Shell of a robot arm's large joint, 1,800 a year. Datum: the crossing of the joint axis (z, toward the cover) and the side port's axis (x).

- Gear bearing and its plate: Ø110, from z −60.5 up to a stop at z −32. Twelve M4 on Ø102, the first 15° from the port, reach 6.5 mm past the stop, with a Ø4 dowel opposite the port.
- Motor core: Ø85, z −27 to −5.
- Brake: stands at z 0 on three M2.5 studs on Ø92, at 30°, 150° and 258°, 5.5 mm deep. Boards above are Ø104.
- Cover posts: four M3 studs on Ø103, at 45° and every 90°, 6 mm deep.
- Dust ring of the turning flange: runs on Ø112, z −66 to −64.
- Port: face at x 66 for a Ø116 flange with a Ø88 × 3.5 spigot, eight M5 on Ø100 reaching 10 mm in, and a Ø4 dowel at y −50. On one joint in three the flange also has a Ø32 boss in its middle, which reaches 7 mm in with its wire bush. On every joint wires leave through the port.

Up to 310 N m passes from gear to port. With the cover off, fitters reach the brake from opposite the port. Kitchen steam, IP54.

Everything inside is round and stacked on one axis, so the shell is a barrel with a port on its side. At 1,800 a year a permanent die pays. A356 casts well round the core, and it is machined only where something fits or seals.

A thick ring between z −32 and 0 is the backbone. It holds the motor, stops it with a 1 mm lip, and takes the gear's threads from below and the brake's from above. The wall round the gear thins to 3 mm at the mouth, where a 2 mm collar gives the dust ring its land.

The rim slants. Beside the port it rises to about z 60, above the Ø116 flange, while on the far side it drops almost to the brake's deck, so a hand gets in. A groove 2 mm wide and 1.2 mm deep in the rim takes the cover's seal.

Behind the port face a pocket with 4 mm ribs saves metal and keeps the face backed up against the 310 N m. A window 26 mm wide and 42 mm high lets the wires through.

Straight walls in pocket, ribs and window, up to 21 mm deep, would seize on the die's core. So they have 2° of draft, opening toward the port; the ribs keep 4 mm at their crests and grow to 5.4 mm at the root, and the window has its 26 by 42 mm at the narrow inner end.

CAD program (CadQuery, mm):

```python
"""Large housing."""

import math
import cadquery as cq

THREADS = {2: (0.4, 1.6, 2.4), 2.5: (0.45, 2.05, 2.9), 3: (0.5, 2.5, 3.4), 4: (0.7, 3.3, 4.5), 5: (0.8, 4.2, 5.5), 6: (1, 5, 6.6)}
RUN_OUT = 1.6  # pitches of thread past a screw's tip, and of drilled hole past the thread
PIN_GRIP = 0.02  # holes for pressed pins are reamed so much under size
LEAD_IN = 0.5
EDGE, SHAFT_EDGE = 0.3, 0.15
FACE_SCREWS = [quarter + a for quarter in range(0, 360, 90) for a in (30, 60)]
GEAR_SCREWS = [15 + a for a in range(0, 360, 30)]
GEAR_DOWEL_AT = 180
GEAR_DOWEL_DEPTH = 5
KEY_AT = 90  # the port's dowel: the flange goes on over the screw heads and is turned until its slot ends here
GAUGE_D, GAUGE_DEPTH = 2, 4
SOCKET = 4
CRUSH = 1.4
RIBS, RIB = (-50, -25, 0, 25, 50), 4  # in the side port; the width is that of their crests
DRAFT = 2  # degrees, on the port's walls that stay as cast
BAND_LAND = 2
DUST_RING = 0.5
GROOVE = 2
GROOVE_DEPTH = 1.2
GROOVE_IN = 1.7
STUD = 6
BRAKE_STUD = 10
BRAKE_TURN = 30
LUGS = (0, 120, 228)
DISC = 3
BRACKET = 1.5


class Large:
    """The module of J1, J2 and J3."""

    r, belly = 58, 60.5
    mouth, top, port = -64, 79, 66
    seam, seam_reach = (-5.4, 35, 65), 70  # heights behind, on and before the axis
    cap_edge = 10
    posts, post_r = (45, 135, 225, 315), 51.5
    flange, band = 9, 1.5
    screw, screw_length, screw_r, screw_washer = 5, 20, 50, (9, 1)
    dowel, dowel_depth = 4, 7
    spigot_r, boss_r = 44, 16
    gear_r = 55
    race, shoulder = (-60.5, -39.5), -32
    gear_screw, case_screw_r, case_screw = 4, 51, 35
    stator_r, stack = 42.5, (-27, -5)
    deck, room_r = 0, 55
    window, window_x, port_wall = (-8, 34, 26), 46.5, 58.5
    lug_r = 46

    land_r = r - band - DUST_RING
    face_thread = screw_length - screw_washer[1] - flange
    case_thread = case_screw - (shoulder - race[0])


def polar(r, angle):
    return r * math.cos(math.radians(angle)), r * math.sin(math.radians(angle))


def circle_of(r, angles):
    return [polar(r, a) for a in angles]


def broken(points):
    """An outline with a chamfer at each corner that has a third number."""
    out = []
    for k, p in enumerate(points):
        if len(p) == 2:
            out.append(p)
            continue
        for q in (points[k - 1], points[(k + 1) % len(points)]):
            share = p[2] / math.dist(p[:2], q[:2])
            out.append((p[0] + (q[0] - p[0]) * share, p[1] + (q[1] - p[1]) * share))
    return out


def half_section(points):
    """The half section of a round piece, from its corners (radius, z)."""
    return cq.Workplane("XZ").polyline([(-r, z) for r, z in broken(points)]).close()


def thread_depth(d, engaged):
    return engaged + RUN_OUT * THREADS[d][0]


def drill_depth(d, engaged):
    return engaged + 2 * RUN_OUT * THREADS[d][0]


def bore(body, plane, points, d, depth):
    return body.copyWorkplane(cq.Workplane(plane)).pushPoints(points).hole(d, depth)


def tap(body, plane, points, d, engaged):
    """Blind threads for screws that go in so far."""
    body = bore(body, plane, points, d, thread_depth(d, engaged))
    return bore(body, plane, points, THREADS[d][1], drill_depth(d, engaged))


def ream(body, plane, points, d, depth, under=0):
    """Blind dowel holes, with the pilot's room below."""
    body = bore(body, plane, points, d - under, depth)
    return bore(body, plane, points, d - 0.2, depth + 1)


def gauge_notch(j, plane):
    """Half of the hole in a seam that takes a gauge pin when the two faces are in line."""
    r = GAUGE_D / 2
    low, high = j.r - GAUGE_DEPTH + r, j.r + GAUGE_DEPTH - r  # centres of the round ends
    u, v = polar(r, 45)
    return (
        cq.Workplane(plane)
        .moveTo(low - r, 0)
        .threePointArc((low - u, v), (low, r))
        .lineTo(high, r)
        .threePointArc((high + u, v), (high + r, 0))
        .close()
        .revolve(360, (0, 0, 0), (1, 0, 0))
    )


def joint_face(j, body):
    """The tapped side of a joint face: socket for the spigot and its O-ring, eight threads and the key's hole."""
    plane = cq.Plane((j.port, 0, 0), (0, 0, 1), (1, 0, 0))
    body = bore(body, plane, [(0, 0)], 2 * j.spigot_r, SOCKET)
    body = body.cut(cq.Workplane(obj=cq.Solid.makeCone(
        j.spigot_r, j.spigot_r + CRUSH, CRUSH, cq.Vector(j.port - CRUSH, 0, 0), cq.Vector(1, 0, 0))))
    body = tap(body, plane, circle_of(j.screw_r, FACE_SCREWS), j.screw, j.face_thread)
    body = ream(body, plane, [polar(j.screw_r, KEY_AT)], j.dowel, j.dowel_depth, PIN_GRIP)
    return body.cut(gauge_notch(j, plane))


def barrel_radius(j, z):
    middle, half = (j.top - j.cap_edge + j.mouth) / 2, (j.top - j.cap_edge - j.mouth) / 2
    return j.belly - (j.belly - j.r) * ((z - middle) / half) ** 2


def seam_circle(j):
    """Centre and radius of the arc through the seam's three heights."""
    a, b, c = j.seam
    cz = (2 * j.seam_reach**2 + a**2 + c**2 - 2 * b**2) / (2 * (a + c - 2 * b))
    cx = (c - a) * (c + a - 2 * cz) / (4 * j.seam_reach)
    return cx, cz, math.hypot(cx, b - cz)


def seam_height(j, x):
    cx, cz, radius = seam_circle(j)
    return cz + math.sqrt(radius**2 - (x - cx) ** 2)


def rim_point(j, angle, inside):
    """The point of the cap's seam at that angle, so far inside the skin."""
    z = j.seam[1]
    for _ in range(4):
        x, y = polar(barrel_radius(j, z) - inside, angle)
        z = seam_height(j, x)
    return cq.Vector(x, y, z)


def above(j):
    """All that lies on the cap's side of a slanted line."""
    behind, on, before = j.seam
    return (
        cq.Workplane("XZ")
        .moveTo(-j.seam_reach, behind)
        .threePointArc((0, on), (j.seam_reach, before))
        .lineTo(j.seam_reach, j.top + 20)
        .lineTo(-j.seam_reach, j.top + 20)
        .close()
        .extrude(j.seam_reach, both=True)
    )


def barrel(j):
    low, middle, high = [(-barrel_radius(j, z), z) for z in (j.mouth, 0, j.top - j.cap_edge)]
    return (
        cq.Workplane("XZ")
        .moveTo(*low)
        .threePointArc(middle, high)
        .lineTo(0, high[1])
        .lineTo(0, low[1])
        .close()
        .revolve(360, (0, 0, 0), (0, 1, 0))
    )


def ring(points):
    """A smooth closed wire through the points."""
    return cq.Wire.assembleEdges([cq.Edge.makeSpline(points, periodic=True, parameters=list(range(len(points) + 1)))])


def loft_sides(wires, ruled=False):
    """The faces of a loft between closed wires, without flat ends."""
    return [face for face in cq.Solid.makeLoft(wires, ruled).Faces() if len(face.Edges()) > 2]


def saddle(j):
    """The side port, which flares from its round face and runs out tangent to the barrel."""
    rails = []
    for angle in range(-90, 270, 10):
        c, s = polar(1, angle)
        c, s = (v / (c**4 + s**4) ** 0.25 for v in (c, s))
        out = cq.Vector(*polar(1, 86 * c), 0)
        high, low = rim_point(j, 86 * c, 0).z - 0.4, -j.mouth - 0.8
        z = s * (high + low) / 2 + s * s * (high - low) / 2
        end = out * (barrel_radius(j, z) - 0.05) + cq.Vector(0, 0, z)
        normal = (out + cq.Vector(0, 0, barrel_radius(j, z - 0.5) - barrel_radius(j, z + 0.5))).normalized()
        lip = cq.Vector(0, end.y, end.z).normalized() * j.r
        start = lip + cq.Vector(j.port, 0, 0)
        corner = lip + cq.Vector(math.sqrt(barrel_radius(j, lip.z) ** 2 - lip.y**2), 0, 0)
        back = corner - end
        rails.append((start, start + (corner - start) * 0.6, end + (back - normal * back.dot(normal)) * 0.6, end))
    rows = [
        [a * (1 - t) ** 3 + b * (3 * t * (1 - t) ** 2) + c * (3 * t * t * (1 - t)) + d * t**3 for a, b, c, d in rails]
        for t in (k / 8 for k in range(9))
    ]
    rows.append([cq.Vector(0, p.y, p.z) * 0.8 for p in rows[-1]])
    wires = [ring(row) for row in rows]
    faces = [
        cq.Face.makeFromWires(wires[0]),
        *loft_sides(wires[:-1]),
        *loft_sides(wires[-2:], True),
        cq.Face.makeFromWires(wires[-1]),
    ]
    return cq.Workplane(obj=cq.Solid.makeSolid(cq.Shell.makeShell(faces)))


def port_room(j):
    """The ribbed pocket in the side port and the cable window, both as cast, with draft that opens toward the port."""
    low, high, width = j.window
    crest, end, lean = j.port - SOCKET - 0.5, j.port + SOCKET, math.tan(math.radians(DRAFT))
    root = RIB / 2 + crest * lean

    def core(r):  # r: at the ribs' crests
        return cq.Workplane(obj=cq.Solid.makeCone(
            r - crest * lean, r + (end - crest) * lean, end, cq.Vector(0, 0, 0), cq.Vector(1, 0, 0)))

    rib = (
        cq.Workplane("XZ")
        .polyline([(crest, -RIB / 2), (crest, RIB / 2), (0, root), (0, -root)])
        .close()
        .extrude(j.spigot_r, both=True)
    )
    room = core(j.spigot_r - 1.5)
    for angle in RIBS:
        room = room.cut(rib.rotate((0, 0, 0), (1, 0, 0), angle))
    window = (
        cq.Workplane("YZ", origin=(j.window_x, 0, (low + high) / 2))
        .placeSketch(cq.Sketch().rect(width, high - low).vertices().fillet(5))
        .extrude(j.port - j.window_x, taper=-DRAFT)
    )
    return (
        room.union(core(j.boss_r + 4.5))
        .cut(cq.Workplane("XY").circle(j.port_wall).extrude(2 * j.r, both=True))
        .union(window)
    )


def housing_bores(j):
    """Gear seat, stator seat, the deck for the brake and the room for the boards."""
    return [(j.gear_r, j.mouth), (j.gear_r, j.shoulder), (j.stator_r, j.shoulder, LEAD_IN), (j.stator_r, j.stack[1]),
            (j.stator_r - 1, j.stack[1]), (j.stator_r - 1, j.deck), (j.room_r, j.deck), (j.room_r, j.top)]


def land_section(j):
    """The collar at the housing's mouth on which the dust ring and the band's lip run."""
    return [(j.gear_r, j.mouth - BAND_LAND, EDGE), (j.land_r, j.mouth - BAND_LAND, SHAFT_EDGE), (j.land_r, j.mouth), (j.gear_r, j.mouth)]


def rim_line(j, inside, lift):
    return ring([rim_point(j, a, GROOVE_IN) + cq.Vector(*polar(GROOVE_IN - inside, a), lift) for a in range(0, 360, 15)])


def rim_groove(j):
    """The O-ring's round-bottomed groove in the slanted rim."""
    r = GROOVE / 2
    section = [(-r, 3), *[polar(r, a) for a in range(180, 361, 30)], (r, 3)]
    lines = [rim_line(j, GROOVE_IN + u, r - GROOVE_DEPTH + v) for u, v in section]
    faces = loft_sides(lines[1:-1]) + loft_sides(lines[-2:] + lines[:2], True)
    return cq.Workplane(obj=cq.Solid.makeSolid(cq.Shell.makeShell(faces)))


def board_holes(j):
    return circle_of(j.lug_r, [BRAKE_TURN + a for a in LUGS])


j = Large
shoulder = cq.Plane((0, 0, j.shoulder), (1, 0, 0), (0, 0, -1))
deck = cq.Plane((0, 0, j.deck), (1, 0, 0), (0, 0, 1))

piece = (
    barrel(j)
    .union(saddle(j))
    .cut(above(j))
    .cut(half_section([(0, j.mouth), *housing_bores(j), (0, j.top)]).revolve(360, (0, 0, 0), (0, 1, 0)))
    .union(half_section(land_section(j)).revolve(360, (0, 0, 0), (0, 1, 0)))
    .cut(rim_groove(j))
    .cut(port_room(j))
)
piece = joint_face(j, piece)
piece = tap(piece, shoulder, circle_of(j.case_screw_r, GEAR_SCREWS), j.gear_screw, j.case_thread)
piece = ream(piece, shoulder, circle_of(j.case_screw_r, [GEAR_DOWEL_AT]), j.dowel, GEAR_DOWEL_DEPTH, PIN_GRIP)
piece = tap(piece, deck, circle_of(j.post_r, j.posts), 3, STUD)
piece = tap(piece, deck, board_holes(j), 2.5, BRAKE_STUD - DISC - BRACKET)

result = piece
```
